Closing a plug-in optical module from below, this half supports the card and encloses two optical boxes. The origin is on the centreline, 48.2 mm ahead of the cage's stop and 1 mm under the 18.35 mm wide body, with y rearward: the shell meets it at z 4.7, with blind Ø1.4 holes at (0, -1.2) and, in bosses that reach down to z 3.25, at (±6.6, 38.5), spring pockets from y -7.64 to 0.2 outside x ±6.15, and conductive beads in side rebates whose roof is at z 5.8, 0.75 mm high when free; the card's underside is at z 3.25, its neck 12.3 mm wide from y 18.6, then 15.5 from y 23.2 and 16.4 behind y 40.2, with notches for the bosses; the boxes' undersides are at z 2.6; their Ø2.9 receptacles lie at x ±3.125 and z 4.7, with Ø3.9 flanges from y -3.05 to -2.35 and conductive gaskets round them at y -4.2, and take LC plugs ahead of y -5.3; the shell's collar, 16 mm wide, lies between y -9.7 and -8.7; 0.5 mm latch arms slide beside it above z 2.65, their lugs above z 1.95; and cage flaps catch at y 18.6. It carries half of a 90 N tug, must shield 25 GBd signals, and is needed 100,000 times a year.

An open tray with everything facing up or down comes from a plain two-part die. It is cast in zinc and plated with copper and nickel, so that it conducts to the shell and the beads.

The floor's inside is at z 1.8, which leaves 0.8 mm under the boxes for a soft thermal pad. The floor is 0.8 mm thick, or 0.65 over the label's recess. Ledges at z 3.25 carry the card's edges. On each side a lip 0.6 wide and 0.5 high rises into the shell's rebate and leaves 0.6 mm for the bead, a squeeze of 20%.

Two ribs enter the shell's spring pockets with about 0.1 mm of play. They close the pockets, stop the cover from sliding rearward and help the screws pass its share of the tug to the shell. Sideways the lips locate it, with 0.05 mm of play in the rebates. The shoulders for the flaps have the same height and lead-off chamfer as the shell needs, so a flap leaves both together.

Screw heads sink into seats from below. The web under the rear heads is 0.75 mm, pressed straight on to the shell's bosses. A recess 0.15 deep keeps a label off the cage.

The model, in CadQuery:

```python
"""Cover."""

import math

import cadquery as cq

WIDTH = 18.35
BELLY = 1.0
HALF = WIDTH / 2
NOSE = -9.7
STOP = 48.2  # face of the shell that meets the cage's stop tab
TIP = STOP + 4.2
SHOULDER = STOP - 29.6
WALL_END = STOP - 3.2
RAIL_Z, CAM_NOTCH_Z = (2.5, 8.0), (3.9, 6.6)  # the slider's track, and the notch between the shoulders
LEAD_OFF_W, LEAD_OFF_L = 0.45, 0.75  # chamfer that takes a lifted flap past its shoulder
SEAM = 4.7  # joint of the halves, and optical axis
DRAFT, CORE_DRAFT, PLAY = 0.6, 3, 0.1
PORT, PORT_PITCH, CATCH = 4.69, 6.25, -14.1
PORTS = (-PORT_PITCH / 2, PORT_PITCH / 2)
PORT_END = CATCH + 8.8
COLLAR_W, COLLAR = 16.0, NOSE + 1
STRIP = 0.5
STROKE = 2.0
ARM_PLAY = 0.15
ARM_Z = (RAIL_Z[0] + ARM_PLAY, RAIL_Z[1] - ARM_PLAY)
ARM_X = HALF - PLAY - STRIP / 2
HOLLOW_X = 7.9
RAMP_Y = 11.8
CAM_END = SHOULDER + 2.6
LUG_Y, LUG_H = (15.4, 17.4), 0.7  # stop lugs behind the rails
SEAT_Y = (-1.4, 0.0)
GROOVE_X, HOLLOW_FLOOR, CAM_POCKET = ARM_X - STRIP / 2 - PLAY, HOLLOW_X - STRIP / 2 - PLAY, CAM_END + 0.3
SPRING_D = 1.9
SPRING_L = 6.2
SPRING_X, SPRING_Z, SPRING_Y = 7.3, ARM_Z[1] - STRIP / 2, SEAT_Y[0] - SPRING_L
BARREL_D = 2.9
GLAND_D = 4.15
GLAND_Y = (-4.7, -3.7)
GLAND_MOUTH, GLAND_LEAD = 4.7, 1.0  # the groove opens toward the seam, so that the halves don't nip the gasket
FLANGE_D, FLANGE_Y, FLANGE_PLAY = 3.9, (-3.05, -2.35), 0.05
CARD_W = 16.4
CARD_T = 1.0
NECK_Y = 23.2
CARD_Z = BELLY + 2.75  # the card's middle, level with the slot of the host's QSFP connector
CARD_UNDER = CARD_Z - CARD_T / 2
BOARD_W, LEDGE_Y = 15.5, NECK_Y - 0.4  # between the neck and the screws; where the cover's ledges begin
CHIP_Y = 25.6
ROOM_W = 13.8
BAY_W = 12.6
ROOM_Y = (1.0, WALL_END - 1)
FLOOR = BELLY + 0.8
ROOM_R, BLEND, TRACK_GAP = 0.8, 0.4, 0.3  # the cover clears the board's tracks
SCREW_D = 1.6
HEAD_D = 3.2
BOSS_D = 3.2
BOSS_X, BOSS_Y, NOTCH_R = 6.6, 38.5, BOSS_D / 2 + PLAY
SCREWS = [(0, -1.2, 2.9), (-BOSS_X, BOSS_Y, 2.5), (BOSS_X, BOSS_Y, 2.5)]  # x, y, seat of the head
LIP_W = 0.6
LIP_H = 0.5
LIP_X, LIP_Y = ((BAY_W + LIP_W) / 2, (BOARD_W + LIP_W) / 2 + PLAY), (ROOM_Y[0] + 0.3, LEDGE_Y - LIP_W / 2, BOSS_Y - NOTCH_R - LIP_W)
LIP_PATH = [(LIP_X[0], LIP_Y[0]), (LIP_X[0], LIP_Y[1]), (LIP_X[1], LIP_Y[1]), (LIP_X[1], LIP_Y[2])]
RATING_LABEL, RATING_Y, RECESS = (13.0, 28.0), 19.0, 0.15


def prism(width, ys, zs, xs=(0,), draft=0):
    """A pocket or pad at each of xs, from the first height to the second, narrowing by its draft."""
    way = 1 if zs[1] > zs[0] else -1
    plane = cq.Plane(origin=(0, sum(ys) / 2, zs[0]), xDir=(way, 0, 0), normal=(0, 0, way))
    return (
        cq.Workplane(plane)
        .pushPoints([(way * x, 0) for x in xs])
        .rect(width, ys[1] - ys[0])
        .extrude(abs(zs[1] - zs[0]), taper=draft)
    )


def sides(x0, x1, ys, zs, draft=0):
    """The same on both sides, from x0 to x1."""
    return prism(x1 - x0, ys, zs, (-(x0 + x1) / 2, (x0 + x1) / 2), draft)


def rod(d, ys, xs=(0,), z=0):
    """A cylinder along y at each of xs."""
    return (
        cq.Workplane("XZ", origin=(0, ys[1], z))
        .pushPoints([(x, 0) for x in xs])
        .circle(d / 2)
        .extrude(ys[1] - ys[0])
    )


def room(width, ys, z):
    """A room with rounded corners and floor edges, from the seam down to z."""
    plan = cq.Sketch().rect(width, ys[1] - ys[0]).vertices().fillet(ROOM_R)
    plane = cq.Plane(origin=(0, sum(ys) / 2, SEAM), xDir=(-1, 0, 0), normal=(0, 0, -1))
    return (
        cq.Workplane(plane)
        .placeSketch(plan)
        .extrude(SEAM - z, taper=CORE_DRAFT)
        .faces("<Z")
        .edges()
        .fillet(BLEND)
    )


def lip_runs(width):
    """The straight runs of a strip along the lip: x0, x1, (y0, y1)."""
    return [(a[0] - width / 2, b[0] + width / 2, (a[1] - width / 2, b[1] + width / 2)) for a, b in zip(LIP_PATH, LIP_PATH[1:])]


rail, notch = RAIL_Z[0], CAM_NOTCH_Z[0]

# body and nose, whose cheeks embrace the collar
cover = (
    cq.Workplane("YZ")
    .polyline([
        (NOSE, rail), (NOSE, 0), (0, 0), (0, BELLY),
        (WALL_END - 0.05, BELLY), (WALL_END, SEAM), (COLLAR, SEAM), (COLLAR, rail),
    ])
    .close()
    .extrude(WIDTH / 2, both=True)
    .edges(cq.selectors.NearestToPointSelector((0, WALL_END - 0.05, BELLY)))
    .fillet(0.6)
    .intersect(prism(WIDTH, (NOSE - 1, TIP), (SEAM, 0), draft=DRAFT))
    .cut(prism(COLLAR_W, (NOSE - 1, COLLAR), (0, rail)))
)

# the slider's track
lead_off = (
    cq.Workplane("XY", origin=(0, 0, rail))
    .polyline([
        (HALF - 2 * LEAD_OFF_W, SHOULDER - LEAD_OFF_L),
        (HALF, SHOULDER - LEAD_OFF_L),
        (HALF, SHOULDER + LEAD_OFF_L),
    ])
    .close()
    .extrude(SEAM - rail)
)
cover = (
    cover
    .cut(sides(GROOVE_X, HALF + 1, (NOSE - 1, SHOULDER), (SEAM, rail), draft=DRAFT))
    .cut(sides(HOLLOW_FLOOR, HALF + 1, (RAMP_Y - STROKE - 0.4, SHOULDER), (SEAM, rail), draft=DRAFT))
    .cut(sides(HOLLOW_FLOOR, HALF + 1, (SHOULDER - 1, CAM_POCKET), (SEAM, notch), draft=DRAFT))
    .cut(sides(HOLLOW_FLOOR + 0.04, HOLLOW_X + STRIP / 2 + PLAY, (LUG_Y[0] - STROKE, LUG_Y[1]), (rail, rail - LUG_H)))
    .cut(lead_off)
    .cut(lead_off.mirror("YZ"))
)

# the seats of the receptacles
cover = cover.cut(rod(GLAND_D, GLAND_Y, PORTS, SEAM))
mouth_foot = GLAND_MOUTH / 2 - GLAND_LEAD / math.tan(math.radians(60))
for x in PORTS:
    mouth = (
        cq.Workplane("XZ", origin=(x, GLAND_Y[1], SEAM))
        .polyline([
            (-GLAND_MOUTH / 2, 0), (-mouth_foot, -GLAND_LEAD),
            (mouth_foot, -GLAND_LEAD), (GLAND_MOUTH / 2, 0),
        ])
        .close()
        .extrude(GLAND_Y[1] - GLAND_Y[0])
    )
    cover = cover.cut(mouth)
cover = (
    cover
    .cut(rod(FLANGE_D + 2 * PLAY, (FLANGE_Y[0] - FLANGE_PLAY, FLANGE_Y[1]), PORTS, SEAM))
    .cut(rod(BARREL_D + PLAY, (PORT_END - 0.2, ROOM_Y[0] + 0.5), PORTS, SEAM))
)

# lower half of the ports, room, bosses, the board's ledges and the lips
cover = (
    cover
    .cut(prism(PORT, (COLLAR - 1, PORT_END), (SEAM, SEAM - PORT / 2), PORTS))
    .cut(room(BAY_W, (ROOM_Y[0], CHIP_Y), FLOOR))
    .cut(room(ROOM_W, (NECK_Y, ROOM_Y[1]), FLOOR))
    .cut(prism(ROOM_W, (ROOM_Y[1] - 1, WALL_END + 1), (SEAM, CARD_UNDER - TRACK_GAP)))
)
for x, y, _ in SCREWS[1:]:
    boss = cq.Solid.makeCone(BOSS_D / 2 + 0.9, BOSS_D / 2 + 0.4, CARD_UNDER - FLOOR, cq.Vector(x, y, FLOOR))
    cover = cover.union(cq.Workplane(obj=boss))
cover = (
    cover
    .cut(prism(BOARD_W + 2 * PLAY, (LEDGE_Y, BOSS_Y), (SEAM, CARD_UNDER)))
    .cut(prism(CARD_W + 2 * PLAY, (BOSS_Y - NOTCH_R, WALL_END + 1), (SEAM, CARD_UNDER)))
)
for run in lip_runs(LIP_W):
    cover = cover.union(sides(*run, (SEAM, SEAM + LIP_H)))

# ribs that close the spring pockets and stop the cover from sliding rearward, screw seats, label recess
cover = cover.union(
    sides(
        SPRING_X - SPRING_D / 2 - PLAY,
        GROOVE_X,
        (SPRING_Y + PLAY / 2, SEAT_Y[1] + PLAY),
        (SEAM, SPRING_Z - SPRING_D / 2 - PLAY),
        draft=DRAFT,
    )
)
for x, y, seat in SCREWS:
    at = cq.Workplane("XY", origin=(x, y, 0))
    cover = cover.cut(at.circle(HEAD_D / 2 + PLAY).extrude(seat))
    at = cq.Workplane("XY", origin=(x, y, 0))
    cover = cover.cut(at.circle(SCREW_D / 2 + PLAY).extrude(SEAM + 0.5))
label = prism(
    RATING_LABEL[0] + 1,
    (RATING_Y - RATING_LABEL[1] / 2 - 0.5, RATING_Y + RATING_LABEL[1] / 2 + 0.5),
    (BELLY, BELLY + RECESS),
)
cover = cover.cut(label.edges("|Z").fillet(1))

result = cover
```
